The plate is the visible top of a round floor robot and hides the screw bosses and core holes of the deck it lies on. Heights are from the floor, positions from the body's centre, with y rearwards. The deck is flat at z 75.5 mm. From y 13 rearwards it lies inside a raised rim of 160.5 mm radius whose top is at z 77. Ahead of that the deck ends at 157.5 mm radius, and the bumper's edge stands round it, also up to z 77, at 163.7 mm radius about (0, −2); a blow pushes it 4 mm rearwards. The deck has three 3 mm holes at (±100, −90) and (20, 125), which run right through to its underside at z 72.7, with free room below. A button pad, 44 mm square with 11 mm corners, stands through the plate at (0, −88) up to z 77.8; its flange lies in the deck and must be held down. The robot passes under furniture with 90 mm clear, so nothing may catch there. Fingers press and wipe the surface daily. 50,000 are needed a year.

A face this large shows every sink mark, so the plate carries no bosses or ribs on top of its 2.5 mm. It is moulded in ABS against a polished cavity and gated at the rear edge. Double-sided tape holds it, and three 2.6 mm pegs place it in the deck's holes. Solid pegs would be thicker than the plate itself, and each would leave a sink mark in the face above it. So each has a 1.2 mm core hole from its tip up to the plate's underside, which leaves 0.7 mm of wall at its root.

The radius is 158.5, which leaves an even gap of some 2 mm inside the rim, and 3 mm to the bumper when that is pushed in. The top is at z 78. A 3° bevel round the edge brings it down to z 77 at the rear, level with the rim.

The button pad lies in a panel 95 mm wide at its floor and 104 at the top of its sloping sides, sunk by about 1 mm at its sides and crowned by 0.4. The pad so stands just proud of the panel for the finger, yet 0.2 below the plate's top, where furniture would catch it. The opening has 0.3 mm of gap all round.

The model, in FreeCAD:

```python
"""Top plate."""

from math import cos, radians, sin, sqrt, tan

import FreeCAD as App
import Part
from FreeCAD import Vector

DRAFT = 0.6
HEIGHT = 78
SKIN_R = 168
DECK_Z = 72.7
DECK_TOP = 75.5
PLATE_R, PLATE_FLAT_R, PLATE_FLAT_Y, PLATE_SLOPE = 158.5, 143.5, -4.5, 3
PANEL_HALF, PANEL_REAR_Y, PANEL_CORNER, PANEL_BEVEL, PANEL_DEPTH, PANEL_CROWN = 47, -14, 19, 4.5, 1.0, 0.4
PAD_Y = -88
PAD_SIZE = 44
PAD_CORNER = 11
PLATE_PEGS = [(100, -90), (-100, -90), (20, 125)]


def lean(height, angle=DRAFT):
    return height * tan(radians(angle))


def oblong(x0, x1, y0, y1, radius, z, grow=0):
    """The wire of a rectangle with rounded corners at height z, offset outwards by grow."""
    r = radius + grow
    centres = [(x1 - radius, y1 - radius), (x0 + radius, y1 - radius), (x0 + radius, y0 + radius), (x1 - radius, y0 + radius)]
    arcs = []
    for k, (x, y) in enumerate(centres):
        angles = [radians(90 * k + a) for a in (0, 45, 90)]
        arcs.append([Vector(x + r * cos(a), y + r * sin(a), z) for a in angles])
    edges = []
    for arc, following in zip(arcs, arcs[1:] + arcs[:1]):
        edges.append(Part.Arc(*arc).toShape())
        edges.append(Part.LineSegment(arc[2], following[0]).toShape())
    return Part.Wire(edges)


panel_z = HEIGHT - PANEL_DEPTH
crown_r = (PANEL_HALF**2 + PANEL_CROWN**2) / (2 * PANEL_CROWN)
pad_outline = (-PAD_SIZE / 2, PAD_SIZE / 2, PAD_Y - PAD_SIZE / 2, PAD_Y + PAD_SIZE / 2, PAD_CORNER)

panel_outline = (-PANEL_HALF, PANEL_HALF, -200, PANEL_REAR_Y, PANEL_CORNER)
panel_top = HEIGHT + 0.5
panel_grow = 0.5 + (panel_top - panel_z) * PANEL_BEVEL / PANEL_DEPTH
panel = Part.makeLoft([oblong(*panel_outline, panel_z, 0.5), oblong(*panel_outline, panel_top, panel_grow)], True, True)

crown_half = PANEL_HALF + 8
crown_z = panel_z - 0.1
left, right = Vector(-crown_half, 0, crown_z), Vector(crown_half, 0, crown_z)
middle = Vector(0, 0, crown_z + crown_r - sqrt(crown_r**2 - crown_half**2))
arc = Part.Arc(left, middle, right).toShape()
sides = Part.makePolygon([right, Vector(crown_half, 0, DECK_Z), Vector(-crown_half, 0, DECK_Z), left])
crown = Part.Face(Part.Wire([arc] + sides.Edges))
panel = panel.cut(crown.extrude(Vector(0, -220, 0)))

thickness = HEIGHT - DECK_TOP
plate = Part.makeCone(PLATE_R, PLATE_R - lean(thickness, 3), thickness, Vector(0, 0, DECK_TOP))

# A shallow bevel, wider at the rear than at the nose
profile = [(PLATE_FLAT_R, HEIGHT), (SKIN_R, HEIGHT), (SKIN_R, HEIGHT - lean(SKIN_R - PLATE_FLAT_R, PLATE_SLOPE))]
points = [Vector(0, PLATE_FLAT_Y - r, z) for r, z in profile]
bevel = Part.Face(Part.makePolygon(points + points[:1]))
plate = plate.cut(bevel.revolve(Vector(0, PLATE_FLAT_Y, 0), Vector(0, 0, 1), 360))

plate = plate.cut(panel)

# The pad's pocket has straight walls up to the rim and flares above it
pad_z = panel_z - 0.6
rim_z = pad_z + (0.3 - 0.1) / tan(radians(50))
rim = oblong(*pad_outline, rim_z, 0.3)
flare = Part.makeLoft([rim, oblong(*pad_outline, HEIGHT, 0.1 + lean(HEIGHT - pad_z, 50))], True, True)
well = Part.Face(rim).extrude(Vector(0, 0, DECK_TOP - 1 - rim_z))
plate = plate.cut(well.fuse(flare))

# Pegs, cored against sink marks in the face above
peg_z = DECK_Z - 0.5
peg_length = DECK_TOP - peg_z
pegs = [Part.makeCone(1.3 - lean(peg_length, 3), 1.3, peg_length, Vector(x, y, peg_z)) for x, y in PLATE_PEGS]
cores = [Part.makeCone(0.6, 0.6 - lean(peg_length), peg_length, Vector(x, y, peg_z)) for x, y in PLATE_PEGS]
plate = plate.multiFuse(pegs).removeSplitter()
plate = plate.cut(cores)

result = plate
Part.show(result)
```
